An M8 inductive switch with an 8 mm barrel must be held upright at each end of a gripper, and be easy to slide and lock again when it is replaced. The bracket bears on a flat vertical seat, 26 wide and 12 high, and from the centre of that seat the switch's axis stands 4.7 outward; M3 threads enter the seat 6.5 to the front and 6.5 to the rear at mid-height; the front one is 4 deep, the rear one 6.5. An overhang lies 6 above the centre, the mounting surface 9 below, and the gripper's end 13.5 outward. The switch reaches up into an 8.1 hole in the overhang, on the same axis. The only loads are the clamping force and light tugs on the cable, in dry, dusty air. One design should serve both ends, 8,000 pieces a year.

At 8,000 a year a mould pays, and glass-filled PA6 is stiff enough to hold a light switch yet gives enough to clamp it. The block is 19.4 mm wide, 11.6 mm high and 10.3 mm deep, with 1 degree of draft from the back face.

An 8 mm seat, reamed after moulding, takes the barrel. A 0.5 mm slit runs from the seat to the front edge. The rear screw fixes the bracket for good; the front one crosses the slit and draws the arm onto the switch. To change a switch, only the front screw is loosened. With no switch in place the slit shuts solid, which limits the arm's bending.

The axis is close to the back, so the wall there is only 0.7 mm, but the housing supports it. The arm hangs on the thicker outer wall. Two cored pockets thin the heavy rear end. The bracket is symmetrical top to bottom, so it turns over to fit the other end.

The part in build123d (millimetres):

```python
"""Sensor bracket. Slit clamp: the rear screw fixes it, the front screw draws it shut on the switch."""

from collections import namedtuple
from math import radians, tan
from build123d import *

Screw = namedtuple("Screw", "d pitch length head_d head_h key")
BRACKET_T, BRACKET_HEIGHT, BRACKET_FRONT, BRACKET_REAR = 10.3, 11.6, -9.4, 10
BRACKET_CORNER, BRACKET_DRAFT, ARM_FALL = 0.6, 1, 1.3
SLIT_X, SLIT_WIDTH = 4.2, 0.5  # the empty clamp shuts solid before its arm is overstrained; drawn relaxed
CORING, CORING_Y, CORING_Z, CORING_DEPTH = (3.4, 1.8, 0.6), 7, 3.6, 7
SEAT_X = 4.7  # from the bracket's back; the clamp's arm hangs on the thicker, outer wall
SENSOR_SEAT = 8
BRACKET_SCREW, BRACKET_SCREW_Y, BRACKET_SCREW_SUNK = Screw(3, 0.5, 16, 6, 1.7, 2), 6.5, 0.05  # DIN 7991
CLAMP_SCREW_SUNK = 1.5  # the front screw has the same head but is 12 long, and enters its thread by 3.2
M3_HOLE, HEAD_GAP = 3.2, 0.1


def countersunk_hole(screw, sunk):
    """A drafted clearance hole through the bracket, down from z = 0, for a countersunk M3 screw whose head lies so far below."""
    rim, apex = screw.head_d / 2 + HEAD_GAP, -sunk - screw.head_h - screw.d / 2
    draft = tan(radians(BRACKET_DRAFT))
    throat = M3_HOLE / 2 + (BRACKET_T - sunk - screw.head_h) * draft
    with BuildPart() as hole:
        with BuildSketch(Plane.XZ):
            Polygon((0, 0), (rim + sunk * draft, 0), (rim, apex + rim), (throat, apex + throat), (M3_HOLE / 2, -BRACKET_T), (0, -BRACKET_T), align=None)
        revolve(axis=Axis.Z)
    return hole.part


def bracket_body():
    """The sensor bracket without its seat and slit."""
    with BuildPart() as bracket:
        with BuildSketch(Plane.YZ):
            with Locations((BRACKET_FRONT, 0)):
                RectangleRounded(BRACKET_REAR - BRACKET_FRONT, BRACKET_HEIGHT, BRACKET_CORNER, align=(Align.MIN, Align.CENTER))
        extrude(amount=BRACKET_T, taper=BRACKET_DRAFT)
        with BuildSketch(Plane.YZ):
            with Locations((CORING_Y, CORING_Z), (CORING_Y, -CORING_Z)):
                RectangleRounded(*CORING)
        extrude(amount=CORING_DEPTH, taper=BRACKET_DRAFT, mode=Mode.SUBTRACT)
        split(bisect_by=Plane((BRACKET_T, 0, 0), z_dir=(-BRACKET_FRONT, -ARM_FALL, 0)), keep=Keep.BOTTOM)
        for y, sunk in ((BRACKET_SCREW_Y, BRACKET_SCREW_SUNK), (-BRACKET_SCREW_Y, CLAMP_SCREW_SUNK)):
            with Locations(Plane.YZ.offset(BRACKET_T)), Locations((y, 0)):
                add(countersunk_hole(BRACKET_SCREW, sunk), mode=Mode.SUBTRACT)
    return bracket.part


with BuildPart() as bracket:
    add(bracket_body())
    with Locations((SEAT_X, 0)):
        Hole(SENSOR_SEAT / 2)
    with Locations((SLIT_X, 0)):
        Box(SLIT_WIDTH, -BRACKET_FRONT, BRACKET_HEIGHT, align=(Align.CENTER, Align.MAX, Align.CENTER), mode=Mode.SUBTRACT)

result = bracket.part
```
